At the tail of a pocket corkscrew one pin carries the foil knife and also holds the plastic grip covers on. Measure from the mid-plane of the tool. Two frame plates, each 1.2 mm thick, must stay 3.1 mm apart; knife and spacers fill 3.0 mm of that and must turn freely. On each plate stands a steel collar, from 2.75 mm out to a domed top at 6.1 mm. It traps the cover, and your pin has to hold it down for good. The barrel of the collar is 3.4 mm across. Its head is 4.5 mm across and starts 5 mm out, with a straight edge 0.3 mm high below the dome. Holes in all these parts will suit your pin.

A hard cut loads the 1.5 mm thick blade with about 320 N at the pin. The ends are in view and under the hand, so they should be smooth and not rust. 200,000 a year.

Shoulders keep the setting force off the knife: a journal 3.2 mm across and 3.1 mm long spaces the plates. From it a 2.2 mm stem runs out each side through plate and collar. Each plate is then gripped between the journal's shoulder and the collar's foot.

The stem's ends are spun out at 45° into a countersink in each collar, from 5.4 mm off the mid-plane. They finish to the same dome as the collar, so nothing stands proud of it. A 2.2 mm stem leaves the 3.4 mm collar a wall of about half a millimetre.

In a hard cut the blade bears on the journal with 320/(3.2 × 1.5) = 67 MPa, and the stems on the plates with 320/(2 × 2.2 × 1.2) = 61 MPa. Stainless 304 carries that, flares without splitting and stays bright. The pin is cold-headed with both stems straight and flared at assembly.

The model, in FreeCAD:

```python
"""Knife rivet."""

import FreeCAD as App
import Part
from FreeCAD import Vector

KNIFE_HEAD = (4.5, 1.1)
HEAD_EDGE = 0.3
JOURNAL_D, STEM_D = 3.2, 2.2  # the journal holds the plates apart, and the stems run out through plates and collars
SINK_Z = 5.4  # the knife rivet is spun into two collars that stand on the plates and trap the covers
SEAT_Z = 5
GAP = 3.1

across, high = KNIFE_HEAD
top = SEAT_Z + high
rise = high - HEAD_EDGE
radius = ((across / 2) ** 2 + rise**2) / (2 * rise)
dome = Part.makeSphere(radius, Vector(0, 0, top - radius))

journal = Part.makeCylinder(JOURNAL_D / 2, GAP / 2)
stem = Part.makeCylinder(STEM_D / 2, SINK_Z - GAP / 2, Vector(0, 0, GAP / 2))
# 45 degree flare, run out past the dome that trims it
flare = Part.makeCone(STEM_D / 2, STEM_D, STEM_D / 2, Vector(0, 0, SINK_Z))

half = journal.multiFuse([stem, flare]).common(dome)
rivet = half.fuse(half.mirror(Vector(0, 0, 0), Vector(0, 0, 1)))

result = rivet
Part.show(result)
```
